Behind the front panel of a countertop waffle maker, one frame has to place all the controls. Datum: middle of the panel's face, x right, y up, z outward. A 162 × 38 mm control board, centred at x 7, has its front at z −13 and holes for 2.9 mm screws at (±69, ±14.5). The frame is fixed to a 1 mm steel flange, front at z −18, with 3.9 mm holes at (±94, 14) for 3.5 mm screws and 3.3 mm holes at (±94, 7.5). A window rests at z −4.1 on 3.5 mm pegs at (±33, 0); the 58 × 31 mm display reaches z −4.3 behind it. Two light rings also rest at z −4.1, with 15.8 mm skirts at (81, ±9.2). Dial bodies of up to 16 mm reach z −6 at x ±55. Behind the frame's lower edge, two ribs of the base at x ±89 reach up to y −17, with their fronts at z −10.5, to take a hard push on the controls. Buttons take 3.5 N, and the air is at about 65 °C. Yearly need: 60,000.

Everything that the user sees must line up with openings in the panel, so one moulding locates it all. PBT-GF30 V0 stays stiff in warm air and suits a place beside a circuit board.

The frame is a 198 × 40 mm plate, 2 mm thick, with its face at z −4.1. A skirt round it, 1.6 to 1.8 mm thick, brings the depth to 6 mm and stiffens it against finger pressure. The frame is screwed to the flange only near its top, so under a hard push the skirt's lower edge comes to rest on the base's two ribs, 0.4 mm behind it. Four 6 mm bosses reach the board, and two 7 mm bosses the steel flange. Beside those, two 2.8 mm pins enter the flange's 3.3 mm holes, so the frame is placed before its screws go in.

The holes for rings and window pegs are 0.08 mm smaller than what enters them, so these are pressed in and need no screws. The display gets a 58.6 × 31.6 mm opening, the dials 18 mm holes. All features lie along one pull.

CAD program (CadQuery, mm):

```python
"""Holder. Carries the control board, the window and the rings."""

from math import radians, tan
import cadquery as cq

GUIDE_D = 2.8  # pins place the inner pieces before they are screwed
KNOB_X = 55
BUTTONS = [(81, 9.2), (81, -9.2)]
HOLDER_Z, BOARD_Z, FLANGE_Z = -4.1, -13, -18
HOLDER = (99, 20, 3)
RING_SKIRT, WINDOW_PEG, TIGHT = 7.9, 3.5, 0.08  # both are pressed into the holder
WINDOW_PEGS, HOLDER_BOSSES = [(x * 33, 0) for x in (-1, 1)], [(x * 94, 14) for x in (-1, 1)]
HOLDER_GUIDES = [(x, y - 6.5) for x, y in HOLDER_BOSSES]
CONTROL_HOLES = [(x * 69, y * 14.5) for x in (-1, 1) for y in (-1, 1)]
LOWER_SHIELD = dict(t=1)


def slope(degrees):
    return tan(radians(degrees))


def inset(outline, by):
    return tuple(size - by for size in outline)


def slab(outline, z0, z1, draft=0):
    """The outline at z0, run to z1 and narrowed by the draft."""
    a, b, r = outline
    section = cq.Sketch().rect(2 * a, 2 * b).vertices().fillet(r)
    return cq.Workplane("XY", origin=(0, 0, z0)).placeSketch(section).extrude(z1 - z0, taper=draft)


def peg(d, z0, z1, draft=0):
    """A round of diameter d at z0, run to z1 and narrowed by the draft."""
    return turned((0, z0), (d / 2, z0), (d / 2 - abs(z1 - z0) * slope(draft), z1), (0, z1))


def guide(seat, floor, through):
    """A pin that rises from the floor through the sheet or board that lies at seat, with a lead-in."""
    way, r = 1 if seat > floor else -1, GUIDE_D / 2
    neck = seat + way * (through + 0.5)
    return turned((0, floor), (r + abs(seat - floor) * slope(1.5), floor), (r, seat), (r - 0.05, neck), (r - 0.5, neck + way), (0, neck + way))


def turned(*profile):
    return cq.Workplane("XZ").polyline(profile).close().revolve()


def at(places, body):
    """A copy of the body at each of the places."""
    return cq.Workplane("XY").pushPoints(places).eachpoint(lambda loc: body.val().moved(loc), True)


back = HOLDER_Z - 2
holder = (
    slab(HOLDER, HOLDER_Z, HOLDER_Z - 6, 1)
    .cut(slab(inset(HOLDER, 1.8), back, HOLDER_Z - 6, -1))
    .union(at(CONTROL_HOLES, peg(6, BOARD_Z, back, -1)))
    .cut(at(CONTROL_HOLES, peg(2.4, BOARD_Z, HOLDER_Z, 0.6)))
    .union(at(HOLDER_BOSSES, peg(7, FLANGE_Z, back, -1)))
    .cut(at(HOLDER_BOSSES, peg(2.95, FLANGE_Z, HOLDER_Z, 0.6)))
    .union(at(HOLDER_GUIDES, guide(FLANGE_Z, back, LOWER_SHIELD["t"])))
    .cut(slab((29.3, 15.8, 0.5), HOLDER_Z, back))
    .pushPoints(BUTTONS).hole(2 * RING_SKIRT - TIGHT)
    .pushPoints(WINDOW_PEGS).hole(WINDOW_PEG - TIGHT)
    .pushPoints([(-KNOB_X, 0), (KNOB_X, 0)]).hole(18)
)

result = holder
```
